The steered front wheel of a ride-on floor scrubber turns on a vertical pin, and this housing holds the pin's bearings under the floor plate. Four M8 bolts come down through the 5 mm plate on an 86 mm circle. The bearings are two sealed 30205 taper rollers, 52 outside and 16.25 wide over cup and cone, mounted back to back. Their cones are 15 wide, with a 25 mm spacer and a nominal 0.3 mm of shims between them.

Below, a rotating flange starts 63 mm under the plate's underside. The wheel brings up 1.5 kN, and hard braking adds 840 N at floor level, 295 mm below that face. Expect wash water. We build 400 machines a year with one housing each.

Two bearing seats have to share one axis while a braking moment of 840 × 0.295 = 248 N m goes into a thin plate. I turn the housing from C45, bore it from both ends and zinc plate it with the seats masked.

The cones, spacer and shims stack to 55.3 mm, so the housing is that long and stays clear of the flange at 63. Each cup seat is 16.25 deep and 51.98 in diameter, for a light press. Between them a shoulder with a 44 mm bore, 22.8 long, takes the backs of both cups.

The body is 64 mm across, which leaves 6 mm of wall round the cups. A flange 106 across and 12 thick spreads the moment over the plate. Its four holes are tapped M8, so no nuts are needed where the wheel swings. The moment puts about 248 / (2 × 0.061) = 2 kN on each bolt of the loaded pair.

CAD program (FreeCAD, mm):

```python
"""Bearing housing.

z runs up the pin's axis from the ground, and the plate's underside is at z = 295. x runs to the driver's left, y to the rear.
"""

import math
import FreeCAD as App
import Part
from FreeCAD import Vector

FLOOR = 300
FLOOR_T = 5
UNDER = FLOOR - FLOOR_T
BEARING_D = 52
BEARING_W = 15
SPACER_L = 25
HOUSING_D, HOUSING_FLANGE, HOUSING_FLANGE_T, HOUSING_CIRCLE = 64, 106, 12, 86
TAPER_W = 16.25
SHIM_T = 0.3
KING_BEARINGS = [UNDER - 2 * BEARING_W - SPACER_L - SHIM_T, UNDER - BEARING_W]
PZ = Vector(0, 0, 1)


def sin(degrees):
    return math.sin(math.radians(degrees))


def cos(degrees):
    return math.cos(math.radians(degrees))


def polar(r, degrees):
    """A place r from the origin, turned from the rear toward the left."""
    return r * sin(degrees), r * cos(degrees)


def spun(profile):
    """Revolves a profile (r, z) about the z axis."""
    points = [Vector(r, 0, z) for r, z in profile]
    face = Part.Face(Part.makePolygon([*points, points[0]]))
    return face.revolve(Vector(0, 0, 0), PZ, 360)


def holes(d, places, depth, start=1):
    """Holes that go depth into the work under each place."""
    return [Part.makeCylinder(d / 2, depth + start, place - PZ * depth) for place in places]


def on_circle(d, count, z=0, start=0):
    """Places on a bolt circle about the z axis."""
    return [Vector(*polar(d / 2, start + 360 * k / count), z) for k in range(count)]


HOUSING_HOLES = on_circle(HOUSING_CIRCLE, 4, FLOOR, 45)
HOUSING_LOW, CUP_SEAT, SHOULDER_R = KING_BEARINGS[0], (BEARING_D - 0.02) / 2, 22
HOUSING_OUTSIDE = [(HOUSING_D / 2 - 1, HOUSING_LOW), (HOUSING_D / 2, HOUSING_LOW + 1), (HOUSING_D / 2, UNDER - HOUSING_FLANGE_T), (HOUSING_FLANGE / 2 - 0.5, UNDER - HOUSING_FLANGE_T), (HOUSING_FLANGE / 2, UNDER - HOUSING_FLANGE_T + 0.5)]
UPPER_SEAT, LOWER_SEAT = ([(CUP_SEAT + 1, end), (CUP_SEAT, end + s), (CUP_SEAT, end + s * TAPER_W), (SHOULDER_R, end + s * TAPER_W)] for end, s in ((UNDER, -1), (HOUSING_LOW, 1)))


def make_bearing_housing():
    body = spun([*HOUSING_OUTSIDE, (HOUSING_FLANGE / 2, UNDER), *UPPER_SEAT, *reversed(LOWER_SEAT)])
    return body.cut(holes(8, HOUSING_HOLES, FLOOR_T + HOUSING_FLANGE_T))


result = make_bearing_housing()
Part.show(result)
```
